Front of a chiller cabinet, 710 mm wide, including its service-side corner. Datum: deck level at mid-width; y toward the filter side, z up, in mm.
- Deck: M6 at y ±100 and ±305, 17 behind the front face.
- Roof: underside at z 1178.5; two M6 at y −342, 15 and 38 behind the face.
- Condenser: air passage 520 × 680 centred at (−14, 379); screws at y −269, −14, 241 and z 13, 744.7.
- Control door 376 × 372 at (−50, 960); the electrical box behind it, an estimated 13 kg, hangs on screws 400 × 330 apart.
- Two 63 mm gauges: y 203 and 288, z 980.
- Service panel, 21.5 deep and flush outside: its opening starts 59 behind the face. Latch cams reach 4 short of that edge, 24 behind the panel's face.
- A separate filter-side post laps behind the wall; its corner has a 3 mm outer radius.
- Air grille, over the inlet: 4.2 tapping screws at y −214, 186 and z 31, 727.
- Control door's hinges: 4.2 tapping screws at y −269 and z 837, 863, 1057, 1083.
- Cable glands in the service-side post, 31 behind the face: M25 for the mains at z 254, M16 spare at z 322.
- Pipe clip, behind the post's lip: a 4.2 tapping screw 69 behind the face, z 765.
- 400 a year.

One 1.5 mm galvanised sheet, laser cut and bent, makes both the front and the service-side corner post, so that corner needs no joint. The folds also stiffen a sheet that is largely openings: between air inlet and door only 53 mm is left, and the middle one of the condenser's upper screws sits in that strip.

The post is 59 mm wide, then steps in 22 mm and ends in an 18 mm lip. The 21.5 mm deep panel lies flush with 0.5 mm behind it, and the latch cams overlap the lip by 14 mm.

The door's opening leaves 2 mm all round. On the filter side the sheet stops 3 mm short of the corner, clear of the other post's bend.

A foot 26 mm deep is turned inward for the deck bolts. The tab at the top has holes for clinch nuts, because 1.5 mm of sheet would give an M6 bolt less than two threads.

The notch at the top of the corner ends 6 mm behind the face, so that it runs into the tab's relief, which starts at 4.75 mm, and stops 1 mm short of the tab. A notch that ended at 4.5 mm would leave a sliver 0.25 mm wide and 4.5 mm high standing between the two.

CAD program (CadQuery, mm):

```python
"""Front wall."""

import cadquery as cq

NX = (-1, 0, 0)
UP = (0, 0, 1)
DOWN = (0, 0, -1)


def corners(a, b, about=(0, 0)):
    return [(about[0] + i * a / 2, about[1] + k * b / 2) for i in (-1, 1) for k in (-1, 1)]


CLEAR_M6 = 7
CLEAR_M16 = 16.5
CLEAR_M25 = 25.5
CLINCH_M6 = 8.7
CLEAR_SCREW = 4.8
PILOT = 3.2
LENGTH, WIDTH, TOP = 940, 710, 1330
END, SIDE = LENGTH / 2, WIDTH / 2
SHEET = 1.5
CASTOR_H, BASE_H = 105, 45
DECK = CASTOR_H + BASE_H
WALL_H = TOP - SHEET - DECK
NEAR_BAY = 411
REBATE = 22
LIP = 18
WALL_FOOT = (640, 26)
ROOF_TAB = (42, 23)
ROOF_TAB_X = -28
WALL_SHORT = 3
WALL_BOLTS = [(END - 17, y) for y in (-305, -100, 100, 305)]
ROOF_BOLTS = [(x, s * (SIDE - 13)) for x in (432, 455) for s in (-1, 1)]
INLET_Y, INLET_Z, INLET_W, INLET_H = -14, 529, 520, 680  # air inlet
GRILLE_SCREWS = corners(400, INLET_H + 16)
COIL_Z = 175
TUBES = 70
TUBE_H = 2.3
FIN_H = 7.7
TUBE_PITCH = TUBE_H + FIN_H
COIL_TOP = COIL_Z + TUBES * TUBE_PITCH + FIN_H
GAS_Z = 928
CHANNEL_SCREWS = (-255, 0, 255)
CHANNEL_HOLE_Z = 12
CHANNEL_SCREW_Z = (COIL_Z - CHANNEL_HOLE_Z, COIL_TOP + CHANNEL_HOLE_Z)
GAUGE_Y = (288, 203)
GAUGE_Z = 1130
GAUGE_D = 63
BOX_Y = -50
BOX_Z = 1110
BOX_W = 420
BOX_SCREWS = corners(BOX_W - 20, 330)
POST_GLAND_X, MAINS_Z, SPARE_GLAND_Z = -439, 404, 472
DOOR_W = 376
DOOR_H = 372
DOOR_GAP = 2
HINGE_Z = (-110, 110)
CLIP_X = -401
CLIP_DROP = 13


def holes(d, spots, plane="XY", origin=(0, 0, 0)):
    return cq.Workplane(plane, origin=origin).workplane(offset=-5).pushPoints(spots).circle(d / 2).extrude(10)


def flange(body, edge, out, back, width, reach, t):
    """Folds a flange toward out from the middle of an edge, between two reliefs; the sheet runs on toward back."""
    plane = cq.Plane(origin=edge, xDir=out, normal=cq.Vector(out).cross(cq.Vector(back)))
    relief = (
        cq.Workplane(plane)
        .workplane(offset=-width / 2 - 1.5 * t)
        .rect(t, 3 * t, centered=False)
        .extrude(width + 3 * t)
    )
    fold = (
        cq.Workplane(plane)
        .workplane(offset=-width / 2)
        .moveTo(0, 3 * t)
        .lineTo(0, 2 * t)
        .tangentArcPoint((2 * t, 0), relative=False)
        .lineTo(reach, 0)
        .lineTo(reach, t)
        .lineTo(2 * t, t)
        .tangentArcPoint((t, 2 * t), relative=False)
        .lineTo(t, 3 * t)
        .close()
        .extrude(width)
    )
    return body.cut(relief).union(fold)


def end_wall():
    """One sheet that closes an end and is folded into the service side's narrow post. The outer face is x = 0, the cabinet lies toward -x."""
    near, step, t = NEAR_BAY - END, SIDE - REBATE, SHEET
    wall = (
        cq.Workplane("XY")
        .polyline([
            (near - LIP, -step),
            (near, -step),
            (near, -SIDE),
            (0, -SIDE),
            (0, SIDE - WALL_SHORT),
            (-t, SIDE - WALL_SHORT),
            (-t, t - SIDE),
            (near + t, t - SIDE),
            (near + t, t - step),
            (near - LIP, t - step),
        ])
        .close()
        .extrude(WALL_H)
    )
    bends = [
        (near, -step, t),
        (near + t, t - step, 2 * t),
        (near, -SIDE, 2 * t),
        (near + t, t - SIDE, t),
        (0, -SIDE, 2 * t),
        (-t, t - SIDE, t),
    ]
    for x, y, r in bends:
        wall = wall.edges(cq.selectors.NearestToPointSelector((x, y, WALL_H / 2))).fillet(r)

    wall = flange(wall, (0, 0, 0), NX, UP, *WALL_FOOT, SHEET)
    wall = wall.cut(holes(CLEAR_M6, [(x - END, y) for x, y in WALL_BOLTS]))

    wall = flange(wall, (ROOF_TAB_X, -SIDE, WALL_H), (0, 1, 0), DOWN, *ROOF_TAB, SHEET)
    punch = cq.Workplane("XY", origin=(-SHEET, -SIDE, WALL_H - 3 * SHEET)).rect(6 * SHEET, 6 * SHEET).extrude(3 * SHEET)
    wall = wall.cut(punch)  # the corner's punch runs into the tab's relief, and ends short of the tab
    wall = wall.cut(holes(CLINCH_M6, [(x - END, y) for x, y in ROOF_BOLTS if y < 0], origin=(0, 0, WALL_H)))

    step_punch = (
        cq.Workplane("XY", origin=(near, -SIDE, WALL_H - 3 * SHEET))
        .rect(ROOF_TAB_X - ROOF_TAB[0] / 2 - near, 3 * SHEET, centered=False)
        .extrude(3 * SHEET)
    )
    return wall.cut(step_punch)  # the step's punch ends at the tab's edge


def wall_holes(d, spots):
    return holes(d, [(y, z - DECK) for y, z in spots], "YZ")


def opening(w, h, r, y, z):
    return cq.Workplane("XY").box(10, w, h).edges("|X").fillet(r).translate((0, y, z - DECK))


HINGE_Y = BOX_Y - DOOR_W / 2 - DOOR_GAP / 2
HINGE_HOLES = [(30, -13), (30, 13)]
CONDENSER_SCREWS = [(INLET_Y + y, z) for z in CHANNEL_SCREW_Z for y in CHANNEL_SCREWS]

result = (
    end_wall()
    .mirror("YZ")
    .cut(opening(INLET_W, INLET_H, 5, INLET_Y, INLET_Z))
    .cut(opening(DOOR_W + 2 * DOOR_GAP, DOOR_H + 2 * DOOR_GAP, 2, BOX_Y, BOX_Z))
    .cut(wall_holes(GAUGE_D + 0.5, [(y, GAUGE_Z) for y in GAUGE_Y]))
    .cut(wall_holes(CLEAR_SCREW, CONDENSER_SCREWS + [(BOX_Y + y, BOX_Z + z) for y, z in BOX_SCREWS]))
    .cut(wall_holes(PILOT, [(INLET_Y + y, INLET_Z + z) for y, z in GRILLE_SCREWS] + [(HINGE_Y - a, BOX_Z + z + b) for z in HINGE_Z for a, b in HINGE_HOLES]))
    .cut(holes(CLEAR_M25, [(POST_GLAND_X + END, MAINS_Z - DECK)], "XZ", (0, -SIDE, 0)))
    .cut(holes(CLEAR_M16, [(POST_GLAND_X + END, SPARE_GLAND_Z - DECK)], "XZ", (0, -SIDE, 0)))
    .cut(holes(CLEAR_SCREW, [(CLIP_X + END, GAS_Z - CLIP_DROP - DECK)], "XZ", (0, REBATE - SIDE, 0)))
)
```
